The deck closes a patrol robot's chassis and carries its frame and switchgear. Datum: the axle's middle, x across, y rearward.

It rests on plate edges tapped M5 at (±147,−25/85/200). Four M5-ended posts stand on it at (±100,−5/185); a 50 N push 1.5 m up loads each with 155 N. A battery, 197×166, rises through at y 283. The belly's oval inner wall reaches x ±191 and y −157 to 422.

M4 points: contactors (±44±29,155), relay and fuses (±112,90±48), resistor (0,96±30), scanner (±14,−120), battery strap (±124,300), cover brackets (±163,20/40) and (±140,240/260). A 150×90 board on six standoffs centres on (0,12). Two sensors hang at (±100,−88), screws 30 apart, turned 16.5°. Grommets: 40 mm at (±52,94), 16 mm at (84,−50). Cooling air must rise through. Thirty a year.

Nearly everything here is a hole at a given place, so a flat laser-cut sheet does the job without tooling. I use 3 mm 5052.

The posts set the thickness. Each stands 47 mm inside its support, so 155 N makes 7.3 N m. Over a strip some 80 mm wide (80 × 3² / 6 = 120 mm³) that is about 61 MPa. At the rear posts the battery's opening starts 13.5 mm behind them and leaves a strip of only some 53 mm (80 mm³), so there it is about 91 MPa. That is still less than half of the 193 MPa at which 5052-H32 yields.

The outline follows the belly's oval 1.5 mm inside its wall. The battery passes through a 200 × 169 mm opening with 1.5 mm to spare all round. This leaves only a narrow neck, about 14 mm, at the two rear corners; the strip behind carries no units.

Units screw into M4 clinch nuts, so they go on from above with one tool. Holes for nuts and standoffs are drilled, since pressed fasteners need a true bore. Three slots of 140 × 10 mm near the front let the air up.

The model, in CadQuery:

```python
"""Deck. x and y count from the axle's middle, z from the floor."""

import math
import cadquery as cq

SIDES = (-1, 1)  # left and right, as seen from the front
CLEAR = {2: 2.4, 2.5: 2.9, 3: 3.4, 4: 4.5, 5: 5.5, 6: 6.6, 8: 9}  # clearance holes
CLINCH_HOLE = {4: 5.4, 5: 6.4}
STANDOFF_HOLE = 4.2
MID_Y = 90  # the body's widest line, behind the axle
WALL = 3
SEAM_Z = 318
SEAM = (194, 250, 335)
SCANNER_SEAT_SCREWS = ((-14, -120), (14, -120))
FRONT_LUG_SCREWS = ((163, 20), (163, 40))
REAR_LUG_SCREWS = ((140, 240), (140, 260))
TRACK = 496
SIDE_X = 142
SIDE_T = 10
LEVER_L = 50
TRAY_Z = 128
DECK_SCREW_Y = (-25, 85, 200)
BATTERY_Y = 283
BATTERY = (197, 166, 210)
BAR_Y = 300
BAR_SCREW_X = 124
SHEET = 3
DECK_Z = 319
UPRIGHT_X = 100
UPRIGHT_Y = 95
GROMMET_AT, GROMMET_HOLE, DECK_VENT_Y = ((-52, 94), (52, 94)), 40, (-100, -80, -60)
FRONT_SENSOR_AT, REAR_SENSOR_AT, SENSOR_POST = (100, -88), (85, 300), 25  # the floor sensors on the right
FLOOR_SENSOR_PITCH = (30, 0)
FLOOR_SENSOR_EYE = 14
FLOOR_SENSOR_AIM = 62
RELEASE_HOLE_AT = (84, -LEVER_L)
RELEASE_HOLE = 16
CONTACTOR_AT, CONTACTOR_PITCH = ((-44, 155), (44, 155)), (58, 0)
RELAY_AT, FUSES_AT, RAIL_PITCH = (-112, 90), (112, 90), (0, 96)
PRECHARGE_AT, PRECHARGE_PITCH = (0, 96), (0, 60)  # on the deck
POWER_AT = (0, 12)
POWER_BOARD = (150, 90)
BOARD_EDGE = 5


def sin(degrees):
    return math.sin(math.radians(degrees))


def cos(degrees):
    return math.cos(math.radians(degrees))


def tan(degrees):
    return math.tan(math.radians(degrees))


def grid(centre, pitch):
    """The corners of a hole pattern; two holes where one pitch is 0."""
    return sorted({(centre[0] + i * pitch[0] / 2, centre[1] + j * pitch[1] / 2) for i in SIDES for j in SIDES})


def both(points):
    """Points on the right, and their mirror images on the left."""
    return [(side * x, y) for side in SIDES for x, y in points]


def board_holes(centre, size):
    """At the corners, and in the middle of the long edges."""
    w, h = (side - 2 * BOARD_EDGE for side in size)
    return grid(centre, (w, h)) + grid(centre, (0, h) if w > h else (w, 0))


def ring(z, half, front, rear):
    """36 points round the body; the section grows fuller toward the floor."""
    power, points = 2.2 + (max(SEAM_Z - z, 0) / 330) ** 3, []
    for angle in range(0, 360, 10):
        reach = (abs(cos(angle)) ** power + abs(sin(angle)) ** power) ** (-1 / power)
        y = (rear if angle < 180 else front) * sin(angle) * reach
        points.append((half * cos(angle) * reach, MID_Y + y))
    return points


def floor_sensor_places():
    """Two hang under the deck and two under the tray's tail. Each is turned to look at the floor on a wheel's track: 590 ahead of the axle, and behind the castor.

    They serve on patrol and in reverse."""
    places = []
    for (x, y), z, way in ((FRONT_SENSOR_AT, DECK_Z - SHEET - SENSOR_POST, -1), (REAR_SENSOR_AT, TRAY_Z, 1)):
        outward = math.degrees(math.asin((TRACK / 2 - x) / ((z - FLOOR_SENSOR_EYE) * tan(FLOOR_SENSOR_AIM))))
        places += [
            cq.Location((side * x, y, z), (0, 0, 1), 90 + way * (90 - side * outward))
            * cq.Location((0, 0, 0), (1, 0, 0), 180)
            for side in SIDES
        ]
    return places


def floor_sensor_screws(first, last):
    """In x and y."""
    return [
        (place * cq.Location((x, y, 0))).toTuple()[0][:2]
        for place in floor_sensor_places()[first - 1:last]
        for x, y in grid((0, 0), FLOOR_SENSOR_PITCH)
    ]


def upright_places():
    return grid((0, MID_Y), (2 * UPRIGHT_X, 2 * UPRIGHT_Y))


def deck_unit_screws():
    return [p for at in CONTACTOR_AT for p in grid(at, CONTACTOR_PITCH)] + grid(RELAY_AT, RAIL_PITCH) + grid(FUSES_AT, RAIL_PITCH) + grid(PRECHARGE_AT, PRECHARGE_PITCH)


def deck_nuts():
    return both(FRONT_LUG_SCREWS + REAR_LUG_SCREWS + ((BAR_SCREW_X, BAR_Y),)) + deck_unit_screws() + list(SCANNER_SEAT_SCREWS)


edge = ring(SEAM_Z, *(size - WALL - 1.5 for size in SEAM))
outline = cq.Workplane("XY", origin=(0, 0, DECK_Z - SHEET)).moveTo(*edge[-1])
for k in range(0, 36, 2):
    outline = outline.threePointArc(edge[k], edge[k + 1])

battery_opening = (
    cq.Workplane("XY", origin=(0, BATTERY_Y, DECK_Z - SHEET))
    .rect(BATTERY[0] + 3, BATTERY[1] + 3)
    .extrude(SHEET)
    .edges("|Z")
    .fillet(10)
)

deck = (
    outline.close()
    .extrude(SHEET)
    .cut(battery_opening)
    .faces(">Z")
    .workplane(origin=(0, 0, DECK_Z))
    .pushPoints([(0, y) for y in DECK_VENT_Y])
    .slot2D(140, 10)
    .cutThruAll()
    .pushPoints(both([(SIDE_X + SIDE_T / 2, y) for y in DECK_SCREW_Y]) + upright_places())
    .hole(CLEAR[5])
    .pushPoints(GROMMET_AT)
    .hole(GROMMET_HOLE)
    .pushPoints([RELEASE_HOLE_AT])
    .hole(RELEASE_HOLE)
    .pushPoints(floor_sensor_screws(1, 2))
    .hole(CLEAR[3])
    .pushPoints(board_holes(POWER_AT, POWER_BOARD))
    .hole(STANDOFF_HOLE)
    .pushPoints(deck_nuts())
    .hole(CLINCH_HOLE[4])
)

result = deck
```
